Six robot joints, in three drive sizes, are to share one motor shaft. z = 0 is the gear's mounting face, and z rises toward the brake.

- Wave generator: D-shaped bore, 19.54 mm with its flat 9.02 mm from the axis, on z −9 to 0; bonded.
- Seal lip on 20 mm, between z 1 and 5; grease on one side.
- Ball bearings 20 × 32 × 7 at z 5.5 and 38.
- Motor rotor: 23.04 mm bore, z 15 to 35, bonded.
- Brake disc: D-shaped bore, 20.04 mm with its flat 9.22 mm from the axis, z 48 to 56. It must slide freely.
- Encoder ring: pressed on 20 mm, up to the shaft's end at z 61.3.
- A cable tube of 15 mm passes through and doesn't turn with the shaft.
- Up to 3,600 rpm, 2.6 N m peak; the brake holds 1.8 N m.
- 1,800 a year.

The cable tube sets the bore at 16 mm, half a millimetre clear all round. That leaves thin walls, 1 mm at the wave generator's flat. There the peak torque makes about 2,600 / (2 × 249 × 1) = 5 MPa, so strength is no concern. Wear and roundness are.

I therefore turn the shaft from heat-treated 42CrMo4, harden the seal's track and grind the seats. Aluminium would soon be grooved by the lip.

The diameters step so that everything slides on from an end. The rotor's seat, 23 mm, is the largest, and its two shoulders locate the bearings. The bearing seats are 20 mm with a light interference. The wave generator's seat is 19.5 mm, so the front bearing passes over it without scraping.

Two milled flats carry the torque. The rear one runs on to the shaft's end, which lets the brake disc be pushed on and float.

The part in OpenSCAD (millimetres):

```openscad
// Rotor shaft.

$fn = 96;
eps = 0.01;

Z_SHAFT = -9;
Z_FRONT_BEARING = 5.5;
Z_REAR_BEARING = 38;
Z_BRAKE = 47;
Z_SHAFT_END = 61.3;
SHAFT_BORE = 16;
WAVE_SEAT = 19.5;
WAVE_FLAT = 9;
ROTOR_SEAT = 23;
BRAKE_FLAT = 9.2;
MOTOR_BEARING = [20, 32, 7];

// The piece that a flat takes off a round on its +x side.
module flatted(diameter, flat) {
    translate([flat, -diameter / 2])
        square(diameter);
}

JOURNAL = MOTOR_BEARING[0] / 2 + 0.003;  // ISO 286 fit k5
SHAFT_PROFILE = [
    [SHAFT_BORE / 2, Z_SHAFT],
    [WAVE_SEAT / 2 - 0.4, Z_SHAFT],
    [WAVE_SEAT / 2, Z_SHAFT + 0.4],
    [WAVE_SEAT / 2, 0],
    [JOURNAL, 0.8],
    [JOURNAL, Z_FRONT_BEARING + MOTOR_BEARING[2]],
    [ROTOR_SEAT / 2, Z_FRONT_BEARING + MOTOR_BEARING[2]],
    [ROTOR_SEAT / 2, Z_REAR_BEARING - 0.4],
    [ROTOR_SEAT / 2 - 0.4, Z_REAR_BEARING],
    [JOURNAL, Z_REAR_BEARING],
    [JOURNAL, Z_SHAFT_END - 0.4],
    [JOURNAL - 0.4, Z_SHAFT_END],
    [SHAFT_BORE / 2, Z_SHAFT_END]
];
SHAFT_FLATS = [
    [WAVE_FLAT, Z_SHAFT - eps, 0],
    [BRAKE_FLAT, Z_BRAKE, Z_SHAFT_END + eps]
];

module shaft() {
    difference() {
        rotate_extrude()
            polygon(SHAFT_PROFILE);
        for (f = SHAFT_FLATS)
            translate([0, 0, f[1]])
                linear_extrude(height = f[2] - f[1])
                    flatted(WAVE_SEAT, f[0]);
    }
}

shaft();
```
